- Moving part of a relief valve that lets oil out of a sealed transformer tank at 0.15 bar. It may stand shut for years and must then lift freely.
- All heights are from the valve's seat, a narrow upright ridge 22 mm across round an 18 mm port.
- A nitrile facing is glued under the part: a ring 18 to 26 mm across and 1 mm thick, 0.88 mm over the ridge.
- A spring, 10.2 mm outside and of 0.6 mm wire, presses down on it. Its upper end is fixed at 15.5 mm, and it gives the required 5.7 N at a length of 13.1 mm.
- A plastic guide above has a 4.3 mm hole from 8 to 17 mm. Its lower end, 7.5 mm across, must stop the part after 4 mm of lift.
- The chamber round it is 34 mm wide.
- Outdoors, -25 to 40 °C; oil up to 102 °C.
- Yearly need: 1,000.

This valve must not stick after years at rest, so disc and stem are one piece of brass, which does not rust in its plastic guide. Turning both in one piece keeps the disc square to the stem.

- **Disc 27 mm across, 1.5 mm thick.** It backs the whole 26 mm facing. Its top lies 2.4 mm above the seat, which leaves the spring the 13.1 mm at which it gives 5.7 N.
- **Hub 7.5 mm across.** It centres the spring, whose inside is 9 mm. Its top stands 4 mm above the seat and meets the guide at 8 mm, so it also limits the lift to 4 mm. The gap at the seat is then π × 22 × 4 = 276 mm², more than the port's 254 mm².
- **Stem 4 mm across.** It has 0.3 mm of play in the guide. The facing reaches 1.8 mm to each side of the ridge, so a slight tilt does not uncover it. The stem stands 8 mm out of the guide when the valve is shut.

The part weighs about 10 g, which adds only 0.1 N to the spring.

The part in CadQuery (millimetres):

```python
"""Relief disc. The origin is on its axis, 24 mm below the valve's seat, which lies at VALVE_Z."""

import cadquery as cq

MOUTH = 0.5  # chamfer at the stem's top end
VALVE_Z = 24
VALVE_SEAL_GAP = 0.88
VALVE_DISC_D, VALVE_DISC_T = 27, 1.5
VALVE_HUB_D, VALVE_PIN_D = 7.5, 4
VALVE_LIFT = 4
VALVE_TOP = 49
GUIDE_Z = 32
SPRING_Z = VALVE_Z + VALVE_SEAL_GAP + VALVE_DISC_T


def disc(d, z0, z1):
    """A cylinder on the z axis."""
    return cq.Workplane("XY", origin=(0, 0, z0)).circle(d / 2).extrude(z1 - z0)


result = (
    disc(VALVE_DISC_D, SPRING_Z - VALVE_DISC_T, SPRING_Z)
    .union(disc(VALVE_HUB_D, SPRING_Z, GUIDE_Z - VALVE_LIFT))
    .union(disc(VALVE_PIN_D, SPRING_Z, VALVE_TOP))
    .faces(">Z")
    .edges()
    .chamfer(MOUTH)
)
```
